When a 14 mm punch rises, the sheet clings to it with up to 12 kN; this part holds the sheet down. It sits in an iron ring above the sheet, in a seat 38 mm across and 8 mm deep from the ring's underside, under a shoulder where the bore narrows to 34 mm. At the bottom of its stroke the punch's edge is 13.6 mm below that underside; the punch is 14 mm across for the first 19 mm from its edge, 15.1 mm at 21.6 mm, and 25 mm at 28 mm. Users swap the part for another size through the 11 mm gap under the ring, with the punch taken out from above. Yearly quantity: 200.

The sheet pushes upward, so the part goes in from below and rests against the shoulder. The force then presses it home: 12,000 / 192 = 62 MPa on the shoulder. The press fit, 38.03 mm in a 38 mm seat, only has to keep it from dropping. It is 8 mm high, flush with the ring, and passes the 11 mm gap when it is drifted down.

The hole is 15 mm, 0.5 mm clear of the punch all round, so the sheet is held close to the cut. Only the lower 3 mm is straight. At the bottom of the stroke the punch is already 15.1 mm across at the part's top, and a straight hole would meet it. So the upper 5 mm opens at 45° to 25 mm.

I turn it from 42CrMo4 as sold, quenched and tempered, and grind the outside. A slim taper at the top edge leads it into the seat.

The model, in CadQuery:

```python
"""Stripper 14."""

import cadquery as cq

PRESS = 0.03
RING_PLAY = 1
STRIPPER_D, STRIPPER_H, STRIPPER_LAND = 38, 8, 3  # a stripper is changed through the sheet gap
CARRIER_D = 33

d = 14

r, hole = (STRIPPER_D + PRESS) / 2, (d + RING_PLAY) / 2
sink = min(STRIPPER_H - STRIPPER_LAND, (CARRIER_D - d) / 2)
bush = (
    cq.Workplane("XZ")
    .polyline([
        (hole, 0),
        (r - 0.3, 0),
        (r, 0.3),
        (r, STRIPPER_H - 1),
        (r - 0.3, STRIPPER_H),
        (hole + sink, STRIPPER_H),
        (hole, STRIPPER_H - sink),
    ])
    .close()
    .revolve(360, (0, 0, 0), (0, 1, 0))
)

result = bush
```
